In the base of a mobile robot a 9 kg battery, 256 mm wide, 226 long and 88 high, lies on a flat steel plate and must not shift when the robot brakes or turns. This part locates it sideways; two straps, 25 mm wide, cross over it from front to rear and end in feet whose M4 screws enter the plate at 50 mm to each side of the battery's middle and 130 mm before and behind it. The battery leaves toward the front between two posts whose inner faces stand 137.5 mm from the middle. The base is dry, and 300 trays are needed a year.

Sheet steel does this with one blank and two bends. I use 2 mm galvanised steel, laser-cut and bent, which needs no paint in a dry base.

- Two upturned lips stand 257 mm apart inside and give the battery 0.5 mm a side. They are 20 mm high and 110 mm long, enough to stop sideways movement without boxing the battery in.
- Outside, the tray is 261 mm wide and passes the posts by 7 mm a side.
- Front and rear stay open, so the battery slides out once the straps are off.
- Four tongues, 25 mm wide, run out under the straps' feet. Their 4.5 mm holes share the straps' M4 screws, so the tray needs no fixings of its own.
- Between the tongues the floor is 125 mm wide and carries the battery over its full length.

The model, in FreeCAD:

```python
"""Battery tray."""

import math
import FreeCAD as App
import Part
from FreeCAD import Vector

CLEAR = {2.9: 3.2, 3: 3.4, 3.5: 3.8, 4: 4.5, 5: 5.5, 6: 6.6, 8: 8.5, 10: 10.5}
BATTERY = (256, 226, 88)
TRAY_T = 2
TRAY_LIP = 20
TRAY_WING = 110
STRAP_W = 25
STRAP_X = 50
STRAP_FOOT = 27
STRAP_SCREW_Y = BATTERY[1] / 2 + 17
SIDES = (-1, 1)


def square(pitch_x, pitch_y=None):
    return [(x * pitch_x / 2, y * (pitch_y or pitch_x) / 2) for y in SIDES for x in SIDES]


def channel(half, t, lip, length):
    """A sheet bent up at both ends, drawn out along y; the inside radius is one thickness."""
    y = -length / 2
    outer, inner = half + t / 2, half - t / 2
    bend_x, bend_z = inner - t, 2 * t

    def line(x1, z1, x2, z2):
        return Part.LineSegment(Vector(x1, y, z1), Vector(x2, y, z2)).toShape()

    def bend(side, radius):
        d = radius * math.sqrt(0.5)
        return Part.Arc(
            Vector(side * (bend_x + radius), y, bend_z),
            Vector(side * (bend_x + d), y, bend_z - d),
            Vector(side * bend_x, y, bend_z - radius),
        ).toShape()

    section = Part.Wire([
        line(-outer, lip, -outer, bend_z),
        bend(-1, 2 * t),
        line(-bend_x, 0, bend_x, 0),
        bend(1, 2 * t),
        line(outer, bend_z, outer, lip),
        line(outer, lip, inner, lip),
        line(inner, lip, inner, bend_z),
        bend(1, t),
        line(bend_x, t, -bend_x, t),
        bend(-1, t),
        line(-inner, bend_z, -inner, lip),
        line(-inner, lip, -outer, lip),
    ])
    return Part.Face(section).extrude(Vector(0, length, 0))


def plate(width, depth, t, x=0):
    """A flat plate on the xy plane, centred on x."""
    return Part.makeBox(width, depth, t, Vector(x - width / 2, -depth / 2, 0))


STRAP_SCREWS = square(2 * STRAP_X, 2 * STRAP_SCREW_Y)

half, t = BATTERY[0] / 2 + 0.5 + TRAY_T / 2, TRAY_T
tray = channel(half, t, TRAY_LIP, TRAY_WING)
floor = plate(2 * STRAP_X + STRAP_W, BATTERY[1], t)
feet = [plate(STRAP_W, BATTERY[1] + 2 * STRAP_FOOT, t, s * STRAP_X) for s in SIDES]
tray = tray.multiFuse([floor] + feet).removeSplitter()
for x, y in STRAP_SCREWS:
    tray = tray.cut(Part.makeCylinder(CLEAR[4] / 2, t + 2, Vector(x, y, -1)))

result = tray
Part.show(result)
```
